A thruster pod on an underwater vehicle hangs at its front on a pipe that also brings in its leads; this part is the pod's end of that joint. The pod is a 6061 tube, 70 mm outside and 62 mm inside, with a 19 mm hole facing the hull. The pipe is 15.85 mm in diameter where it enters, with an O-ring 16.8 mm over its outside and 6 mm past a 19.9 mm shoulder. That shoulder stands 48 mm from the pod's axis. Inside the pod a clip 23 mm across, on the pipe 25 mm from the pod's axis, must hold the pod on with 0.2 mm of end play. Pressure is 0.3 MPa, and crews may lift the vehicle by the pod, which puts up to 190 N across the joint.

The pipe's shoulder and the clip fix the two ends. The socket spans 22.8 mm between them: 13 mm outside the tube's crest and 9.8 mm through the wall. That length is what leaves 0.2 mm of play, so I keep it close and allow for the anodising.

The inner end has to stand free of the wall. Under a 23 mm clip the tube's round bore comes in to 28.8 mm from the axis, and the socket ends at 25.2, so the clip lies flat with over 3 mm to spare.

It is turned from 6061 and welded from outside. An 18.9 mm spigot locates it in the hole, and the outer body is 21 mm. With 190 N at the shoulder, 13 mm out, bending is under 8 MPa even in the spigot. The 16 mm bore opens to 17 mm at the mouth, wider than the O-ring. It is finished by milling after welding, since the thin spigot, 1.45 mm in the wall, moves with the heat.

The part in build123d (millimetres):

```python
"""Pod socket. z = 0 lies on the pod tube's crest, 35 from the pod's axis, and z points out toward the hull."""

from build123d import *

CONDUIT_D = 20
CONDUIT_PLUG = 16
POD_SOCKET_L, POD_SOCKET_HOLE, POD_SOCKET_SPIGOT = 13, 19, 9.8


def half_section(*points, plane=Plane.XY):
    """The half section of a turned piece: (place along the axis, diameter), clockwise. A third size is the radius of the arc that ends there."""
    with BuildSketch(plane) as section:
        with BuildLine():
            for a, b in zip(points, points[1:] + points[:1]):
                if len(b) == 3:
                    RadiusArc((a[0], a[1] / 2), (b[0], b[1] / 2), b[2])
                else:
                    Line((a[0], a[1] / 2), (b[0], b[1] / 2))
        make_face()
    return section.sketch


def upright_section(*points):
    return half_section(*points, plane=Plane.ZX)


spigot = POD_SOCKET_HOLE - 0.1
with BuildPart() as socket:
    revolve(upright_section((-POD_SOCKET_SPIGOT, CONDUIT_PLUG), (-POD_SOCKET_SPIGOT, spigot), (0, spigot), (0, CONDUIT_D + 1), (POD_SOCKET_L, CONDUIT_D + 1),
                            (POD_SOCKET_L, CONDUIT_PLUG + 1), (POD_SOCKET_L - 1.5, CONDUIT_PLUG)), Axis.Z)

result = socket.part
```
